Your part is the body of a combat robot's weapon: a drum that turns at 10,000 rpm and carries four striking teeth. Measure along the axis from the drum's middle, positive toward the motor.

- Axle: Ø16.97, right through; its Ø19 collar stops the drum at −40.
- Teeth: two opposite rows, centred at ±22.25. Each root is 18 wide and 27.5 long, with 4.5 mm bevels at its ends, and seats 20 mm from the axis. Two M3 screws, 13 apart, run on into the axle. The tips are flat, 39 mm from the axis at their middle and 39.9 at their striking edges, and need at least 6 mm of bite.
- Arms: still faces at ±41.5. A still flange, Ø35, reaches in to 38.4.
- Lock: a pointed Ø4 pin, 19 mm from the axis, enters 6.2 mm at the negative end and must hold the drum wherever it stops.

Blows: 2,500 N on a tooth, 1,000 N on the drum itself. Balance matters. Ten a year, indoors.

Spin alone asks little: at 64 mm diameter the rim moves at 33.5 m/s, and 1,270 × 33.5² gives 1.4 MPa of hoop stress. PETG will do, printed on end so that the beads run round the rim. That diameter leaves the teeth 7.9 mm of bite.

The drum is hollow, with a 3.2 mm shell, 3 mm end walls and a 23 mm core round the axle. An 8 mm spoke and blocks 25 mm wide tie the tooth sockets to the core, but a blow on a tooth still leans on the shell. A socket's side wall is 27.9 mm long, 3.4 thick and 10.7 high; standing alone it would see 2,500 × 5.3 / (27.9 × 3.4² / 6), about 250 MPa, and PETG stands about 50. The roofs inside rise at 45° and need no support. The axle's seat is reamed, since printed holes come out small.

At 80 mm length, 1.5 mm stays free at each arm. A 37.5 mm well clears the flange.

The lock end has eight slots, with ribs that come to an edge and steer the pin. Four 2 mm holes vent the hollows and take resin for balancing. The shell under 1,000 N and a tooth in its socket under 2,500 N are to be tested.

The model, in FreeCAD:

```python
"""Drum."""

import FreeCAD as App
import Part
from FreeCAD import Vector

SIDES = (1, -1)
M3_CLEAR = 3.4
EDGE = 0.4  # broken edges and lead-ins
SLIP = 0.2  # play between printed pieces
LOCK_R = 19
LOCK_POINT = 2
LOCK_SLOTS, LOCK_SLOT_W, LOCK_SLOT_DEPTH, LOCK_RIB = 8, 5, 5, 3
DRUM_D, DRUM_L, DRUM_ANGLE = 64, 80, 48
RECESS_D, RECESS_DEPTH = 54, 1
WELL_D, WELL_Z = 37.5, 37  # room for the motor housing's flange
SHELL_T, END_WALL, CORE_D, SPOKE_T, SOCKET_W, SOCKET_R = 3.2, 3, 23, 8, 25, 16.5
VENT_D, VENT_AT = 2, (-10, 4)  # small holes a quarter turn from the teeth; they vent the drum's rooms and take resin for balancing
TOOTH_W, TOOTH_GAP, TOOTH_PITCH, TOOTH_TOP = 27.5, 17, 13, 39
TOOTH_SEAT = 20
TOOTH_BEVEL = 4.5
TOOTH_OUTLINE = [(TOOTH_TOP, 8.5), (35, 7.4), (31.5, 9), (TOOTH_SEAT, 9)]  # half; the striking face has 3 degrees of rake
TOOTH_Z = (TOOTH_GAP + TOOTH_W) / 2
AXLE_D = 17

ORIGIN, Y_AXIS, Z_AXIS = Vector(0, 0, 0), Vector(0, 1, 0), Vector(0, 0, 1)


def mirrored(half):
    """A closed outline from its upper half."""
    return [*half, *[(x, -y) for x, y in reversed(half)]]


def polygon(points):
    """A closed wire through the points."""
    return Part.makePolygon([*points, points[0]])


def turned(outline):
    """A solid of revolution about Z from (radius, height) points."""
    return Part.Face(polygon([Vector(r, 0, z) for r, z in outline])).revolve(ORIGIN, Z_AXIS, 360)


def bore(d, depth, place):
    """A flat-bottomed hole down from a place."""
    return Part.makeCylinder(d / 2, depth, Vector(0, 0, -depth)).transformed(place.toMatrix())


OUTWARD = App.Rotation(Y_AXIS, 90)
TOOTH_PLACES = [App.Placement(Vector(0, 0, s * TOOTH_Z), App.Rotation(Z_AXIS, a)) for a in (0, 180) for s in SIDES]
TOOTH_HOLES = [App.Placement(Vector(TOOTH_SEAT, 0, s * TOOTH_PITCH / 2), OUTWARD) for s in SIDES]
TOOTH_SEATS = [t * h for t in TOOTH_PLACES for h in TOOTH_HOLES]
VENTS = [App.Placement(ORIGIN, App.Rotation(Z_AXIS, a)) * App.Placement(Vector(DRUM_D / 2, 0, z), OUTWARD)
         for a in (90, 270) for z in VENT_AT]


def tooth_block(outline, side_play, end_play):
    """A tooth or its socket; the root's bevels lead it in."""
    half = TOOTH_W / 2 + end_play
    points = mirrored([(x, y + side_play) for x, y in outline])
    block = Part.Face(polygon([Vector(x, y, -half) for x, y in points])).extrude(Vector(0, 0, 2 * half))
    root = min(x for x, y in outline)
    edges = [e for e in block.Edges
             if abs(e.CenterOfMass.x - root) < 0.01 and abs(abs(e.CenterOfMass.z) - half) < 0.01]
    return block.makeChamfer(TOOTH_BEVEL, edges)


def drum_hollows():
    """Two rooms under roofs at 45 degrees, between the shell and the spokes that carry the teeth's sockets."""
    inner, outer, ridge = CORE_D / 2, DRUM_D / 2 - SHELL_T, (CORE_D / 2 + DRUM_D / 2) / 2
    floor, top = END_WALL - DRUM_L / 2, DRUM_L / 2 - RECESS_DEPTH - END_WALL
    eaves = top - outer + ridge
    step, ledge = LOCK_SLOT_DEPTH + LOCK_SLOT_W / 2 - END_WALL + 1.5, LOCK_R + LOCK_SLOT_W / 2  # over the lock's slots
    rooms = turned([(inner, floor + step), (ledge, floor + step), (ledge + 2, floor + step - 2), (ledge + 2, floor), (outer, floor),
                    (outer, eaves), (ridge, top), (inner, top - ridge + inner)])
    rooms = rooms.cut(Part.makeBox(DRUM_D, SPOKE_T, DRUM_L, Vector(-DRUM_D / 2, -SPOKE_T / 2, -DRUM_L / 2)))

    wall = Part.makeBox(DRUM_D, SOCKET_W, DRUM_L, Vector(SOCKET_R, -SOCKET_W / 2, -DRUM_L / 2))
    rise = top - eaves + 1
    sections = []
    for grow in (0, rise):
        x0, x1, y, z = SOCKET_R - grow, SOCKET_R + DRUM_D + grow, SOCKET_W / 2 + grow, eaves + grow
        sections.append(polygon([Vector(x0, -y, z), Vector(x1, -y, z), Vector(x1, y, z), Vector(x0, y, z)]))
    flare = Part.makeLoft(sections, True, True)
    for tool in (wall, flare):
        for a in (0, 180):
            rooms = rooms.cut(tool.rotated(ORIGIN, Z_AXIS, a))
    return rooms.removeSplitter()


def lock_slots():
    """A ring of slots in the drum's idler end; the ribs between them come to an edge, which steers the pin."""
    end, half = -DRUM_L / 2, LOCK_SLOT_W / 2
    outline = [(0, end + EDGE), (LOCK_RIB / 2, end + LOCK_POINT), (LOCK_RIB / 2, 0), (-LOCK_RIB / 2, 0), (-LOCK_RIB / 2, end + LOCK_POINT)]
    rib = Part.Face(polygon([Vector(LOCK_R - LOCK_SLOT_W, y, z) for y, z in outline])).extrude(Vector(2 * LOCK_SLOT_W, 0, 0))
    slots = turned([(LOCK_R - half, end), (LOCK_R + half, end), (LOCK_R + half, end + LOCK_SLOT_DEPTH),
                    (LOCK_R, end + LOCK_SLOT_DEPTH + half), (LOCK_R - half, end + LOCK_SLOT_DEPTH)])
    for i in range(LOCK_SLOTS):
        slots = slots.cut(rib.rotated(ORIGIN, Z_AXIS, 180 / LOCK_SLOTS - DRUM_ANGLE + i * 360 / LOCK_SLOTS))
    return slots


socket = tooth_block([(TOOTH_TOP, TOOTH_OUTLINE[-1][1]), TOOTH_OUTLINE[-1]], SLIP / 2, SLIP)
hollows, slots = drum_hollows(), lock_slots()

end = DRUM_L / 2
drum = turned([
    (AXLE_D / 2 + EDGE, -end), (DRUM_D / 2 - EDGE, -end), (DRUM_D / 2, -end + EDGE),
    (DRUM_D / 2, end - EDGE), (DRUM_D / 2 - EDGE, end),
    (RECESS_D / 2 + EDGE, end), (RECESS_D / 2, end - EDGE), (RECESS_D / 2, end - RECESS_DEPTH),
    (WELL_D / 2, end - RECESS_DEPTH), (WELL_D / 2, WELL_Z),
    (AXLE_D / 2, WELL_Z), (AXLE_D / 2, -end + EDGE),
])
cuts = [hollows, slots]
cuts += [socket.transformed(p.toMatrix()) for p in TOOTH_PLACES]
cuts += [bore(M3_CLEAR, TOOTH_SEAT, p) for p in TOOTH_SEATS]
cuts += [bore(VENT_D, 2 * SHELL_T, p) for p in VENTS]
for tool in cuts:
    drum = drum.cut(tool)

result = drum.removeSplitter()
Part.show(result)
```
